A toy robot's left ear sweeps back from its head along (0.13, 0.78, 0.61), and its own z runs that way from a point 34 mm to the left of the neck's axis, 65 behind it and 212 above the desk; x points outward. It sits on the domed back of the head, which is 57.3 mm in half width, from height 106 to 210.3 and back to y 57, and must close on that skin without a gap. A square stem of 8.2 mm comes up from the head at x -7, y 0 and ends at z 3, with a 4.5 mm socket 2.4 mm deep, a 1.2 mm slot across it and a 2.2 mm screw from below; a child may pull the ear with 70 N along z, and 20,000 are needed a year.

Small hands want something round to hold, so the ear is a hollow cone with a ball tip of 14.5 mm radius, flared by 10° toward the head. The flare is also its draft: it draws along its own axis. Injection-moulded ABS, 1.6 mm thick, matches a white skin.

The rim is cut to the head's surface all round and over its whole thickness. If its outer 0.9 mm were a level land, the head would fall away beneath it on the ear's outward side and leave an open groove up to 1.4 mm high along z; even a land of 0.2 mm would leave 0.3 mm. So the cut runs level only from 0.1 mm outside the ear's skin, and the rim closes on the head. On the outward side its edge tapers to little more than 20°, and the first mouldings must show that it fills, since a short edge would open the gap again. To keep it tight there, the boss ends at z 1, 0.4 mm short of the socket's floor, so the screw draws the rim onto the head before the boss can touch.

That boss, 4.2 mm across, enters the socket, and a thin rib across it drops into the slot. Without the rib the ear could turn on its screw, and the rim would no longer fit the dome. The pull runs along the ear's axis, 7 mm beside the screw, so the ear pries on its rim, which lies 20 mm from the axis on the screw's side, and the screw bears 70 x 20 / (20 - 7) = 108 N. On about 5.7 mm of full thread that is 108 / (π x 2.2 x 5.7) = 2.7 MPa, which ABS bears easily. The cored hole ends 1.25 mm below the skin.

The model, in build123d:

```python
"""Left ear."""

import functools
import math
from build123d import *

THIN = 1.6
DRAFT, RIB_DRAFT = 1.2, 0.6  # degrees
PLAY, LEAD_IN = 0.1, 0.3  # a side, between moulded pieces
PILOT = 1.8
BOSS = 4.4
PILOT_DEPTH = 5.8
HEAD_W, HEAD_MID, HEAD_TOP, HEAD_LOW = 57.3, 153, 210.3, 106  # half width; heights of widest line, crown and chin
HEAD_SEAM, HEAD_FRONT = 7, 57
HEAD_BACK = 50
HEAD_ROUND, HEAD_FULL = (2.15, 2.6), {-1: 3.4, 1: 2.15}  # fullness: above and below the widest line; face and back
EAR_TIP, EAR_AXIS, EAR_R, EAR_FLARE = (34, 65, 212), (0.13, 0.78, 0.61), 14.5, 10
EAR_ANGLES = range(95, 455, 10)  # at which its rim is drawn
EAR_BOSS, EAR_BOSS_Z, EAR_SEAT = (-7, 0), 1, 35.6  # its boss, across and along the ear's axis, and the seat on the head below
STEM_W = 8.2
EAR_KEY = 1
Y = Vector(0, 1, 0)
Z = Vector(0, 0, 1)
FAR = 150
CUT, KEEP = Mode.SUBTRACT, Mode.INTERSECT


def tan(degrees):
    return math.tan(math.radians(degrees))


def polar(r, degrees, z=0):
    return Vector(r * math.cos(math.radians(degrees)), r * math.sin(math.radians(degrees)), z)


def rod(at, way, d, length, draft=0):
    """A pin or boss, d across at `at`, that widens along `way` by the draft."""
    plane = Plane(origin=at, z_dir=way)
    return Solid.make_cone(d / 2, d / 2 + length * tan(draft), length, plane) if draft else Solid.make_cylinder(d / 2, length, plane)


def pilot(at, way, depth=PILOT_DEPTH, d=PILOT, draft=RIB_DRAFT):
    """A cored hole with a lead-in."""
    profile = section([(0, 0), (d / 2 + LEAD_IN, 0), (d / 2, LEAD_IN), (d / 2 - depth * tan(draft), depth), (0, depth)])
    return Solid.revolve(Plane(origin=at, z_dir=way) * profile, 360, Axis(at, way))


def section(points):
    """A face in the XZ plane through points (radius, height)."""
    return Face(Wire.make_polygon([(r, 0, z) for r, z in points]))


def block(x, y, z, narrows=None):
    """A box between pairs of coordinates; as a rib or pocket it narrows toward the given direction."""
    box = Solid.make_box(*(abs(b - a) for a, b in (x, y, z)), Plane((min(x), min(y), min(z))))
    if narrows is None:
        return box
    root, *_, tip = box.faces().sort_by(Axis((0, 0, 0), narrows))
    return Solid.extrude_taper(root if root.normal_at().dot(narrows) > 0 else -root, tip.center() - root.center(), RIB_DRAFT)


def oval(degrees, fullness):
    """The point of a unit superellipse at an angle: fullness 2 is a circle, 4 nearly a square."""
    c, s = math.cos(math.radians(degrees)), math.sin(math.radians(degrees))
    r = (abs(c) ** fullness + abs(s) ** fullness) ** (-1 / fullness)
    return r * c, r * s


def loop(points):
    return Wire([Edge.make_spline(points, periodic=True, parameters=list(range(len(points) + 1)))])


def head_section(side, angle, wall):
    """The head's outline across y, from the seam (angle 0) to the face (side -1) or the back (side 1) at 90."""
    size, out = oval(angle, HEAD_FULL[side]) if angle > 0 else (1, math.radians(angle))
    deep = out * ((HEAD_FRONT if side < 0 else HEAD_BACK) - wall)
    wide, up, down = (size * (half - wall - deep * tan(DRAFT)) for half in (HEAD_W, HEAD_TOP - HEAD_MID, HEAD_MID - HEAD_LOW))
    ring = [oval(a, HEAD_ROUND[a < 0 or a > 180]) for a in range(-90, 270, 10)]
    return loop([Vector(wide * c, HEAD_SEAM + side * deep, HEAD_MID + s * (up if s > 0 else down)) for c, s in ring])


@functools.cache
def head_form(side, wall=0):
    """Half of the head, `wall` inside its skin; all but the skin itself run on past the seam."""
    return Solid.make_loft([head_section(side, 4.4 * k, wall) for k in range(-bool(wall), 21)])


def ear_plane(side=1):
    """Origin in the middle of the ear's round tip, z along the ear, x outward."""
    axis = Vector(side * EAR_AXIS[0], *EAR_AXIS[1:])
    return Plane((side * EAR_TIP[0], *EAR_TIP[1:]), x_dir=axis.cross(Z) * side, z_dir=axis)


def ear_point(side, place, down):
    return ear_plane(side).from_local_coords((place[0], side * place[1], -down))


def ear_form(wall=0):
    """A cone with a round tip, along z."""
    r, long = EAR_R - wall, 70 + wall
    with BuildPart() as form:
        with BuildSketch(Plane.XZ):
            with BuildLine():
                tip = CenterArc((0, 0), r, EAR_FLARE, 90 - EAR_FLARE)
                Polyline(tip @ 1, (0, -long), ((tip @ 0).X + (long + (tip @ 0).Y) * tan(EAR_FLARE), -long), tip @ 0)
            make_face()
        revolve(axis=Axis.Z)
    return form.part


@functools.cache
def ear_rim(wall):
    """Points round the ear, `wall` inside its skin, where it meets the back of the head."""
    head = ear_plane().to_local_coords(head_form(1))
    lines = [Axis(polar((EAR_R - wall) / polar(1, EAR_FLARE).X, a), polar(tan(EAR_FLARE), a, -1)) for a in EAR_ANGLES]
    return [max((hit for hit, _ in head.find_intersection_points(line)), key=Z.dot) for line in lines]


def ear_root(lift=0):
    """All that lies under the ear's rim, which follows the head through the whole wall; the level land begins outside the ear."""
    land = ear_rim(-0.1)
    rings = [loop([p + Z * lift for p in ring]) for ring in ([polar(8, a, -EAR_SEAT / 2) for a in EAR_ANGLES], ear_rim(THIN + 0.4), ear_rim(THIN / 2), land,
                                                             [polar(FAR / 2, a, p.Z) for a, p in zip(EAR_ANGLES, land)], [polar(FAR / 2, a, -FAR) for a in EAR_ANGLES])]
    return Solid(Shell([Face(rings[0]), Face(rings[-1]), *(Face.make_surface_from_curves(a.edge(), b.edge()) for a, b in zip(rings, rings[1:]))]))


def stem_plane(side):
    """Origin on the outside of an ear's seat, z along the ear, x square to y."""
    axis = ear_plane(side).z_dir
    return Plane(ear_point(side, EAR_BOSS, EAR_SEAT), x_dir=Y.cross(axis), z_dir=axis)


@functools.cache
def make_ear():
    """Along z from the middle of its tip; its rim follows the back of the head, and its short boss stands in the stem."""
    boss = ear_plane().location.inverse() * stem_plane(1).offset(EAR_SEAT + EAR_BOSS_Z).location
    with BuildPart() as ear:
        add(ear_form())
        add(ear_form(THIN), mode=CUT)
        add(ear_root(), mode=CUT)
        with BuildPart(mode=Mode.PRIVATE) as inside:
            add([rod(boss.position, Z, BOSS - 0.2, 14, RIB_DRAFT), boss * block((-EAR_KEY / 2 - PLAY, EAR_KEY / 2 + PLAY), (-STEM_W / 2, STEM_W / 2), (0.3, 14), -Z)])
            add(ear_form(1), mode=KEEP)
        add(inside.part)
        add(pilot(boss.position, Z, 14) & ear_form(1.25), mode=CUT)
    return ear.part


result = make_ear()
```
